One small part has to do three jobs in a hopping toy, eight to a robot and 400,000 a year, each pushed on by a child's fingers. Two grip the ends of a 4 mm wooden crossbar and keep it from sliding out; two sit under the 11 mm heads of M5 bolts, 10 mm long, which must still reach 5 mm into their posts and not shake loose as the robot lands; and four share two 4 mm pins, each 14 mm long, where a pair pinches a 0.5 mm card arm, turns it, and lets it slip if it is caught. They are in plain sight and should look like toothed wheels.

Grip, springiness and slip all point to foam, so the disc is die-cut from 6 mm EVA sheet, and one die serves all eight places.

The hole is 3 mm. It stretches over the 4 mm bar and pins and holds by friction, and the M5 bolt also passes through it.

Thickness is settled by the pins and the bolts. Two discs and the card make 12.5 mm on a 14 mm pin. Under a bolt head the foam is squeezed from 6 to 4.5 mm. It then acts as a lock washer, and more than 5 mm of the bolt is left for the post.

The root circle is 14.5 mm, wider than the bolt's head, so the head presses on full foam. Eight blunt teeth bring the disc to 18.5 mm. They give the look of a gear and something for fingers to hold, and their rounded corners cut cleanly.

CAD program (OpenSCAD, mm):

```openscad
// Foam gear.

$fn = 96;

FOAM = 6;
GEAR_D = 18.5;
GEAR_ROOT_D = 14.5;
GEAR_TEETH = 8;
GEAR_TOOTH = 3.4;
GEAR_HOLE = 3;
TIP_R = 1.1;
ROOT_R = 0.7;
eps = 0.01;

// Square teeth with rounded corners, round a root circle.
module gear_outline() {
    root = sqrt(pow(GEAR_ROOT_D, 2) - pow(GEAR_TOOTH, 2)) / 2;
    tooth = [
        [root, -GEAR_TOOTH / 2],
        [GEAR_D / 2, -GEAR_TOOTH / 2],
        [GEAR_D / 2, GEAR_TOOTH / 2],
        [root, GEAR_TOOTH / 2]
    ];

    offset(r = -ROOT_R) offset(delta = ROOT_R)
        offset(r = TIP_R) offset(delta = -TIP_R)
            polygon([
                for (k = [0 : GEAR_TEETH - 1], p = tooth)
                    let (a = 360 * k / GEAR_TEETH)
                        [p[0] * cos(a) - p[1] * sin(a), p[0] * sin(a) + p[1] * cos(a)]
            ]);
}

difference() {
    linear_extrude(height = FOAM)
        gear_outline();
    translate([0, 0, -eps])
        cylinder(d = GEAR_HOLE, h = FOAM + 2 * eps);
}
```
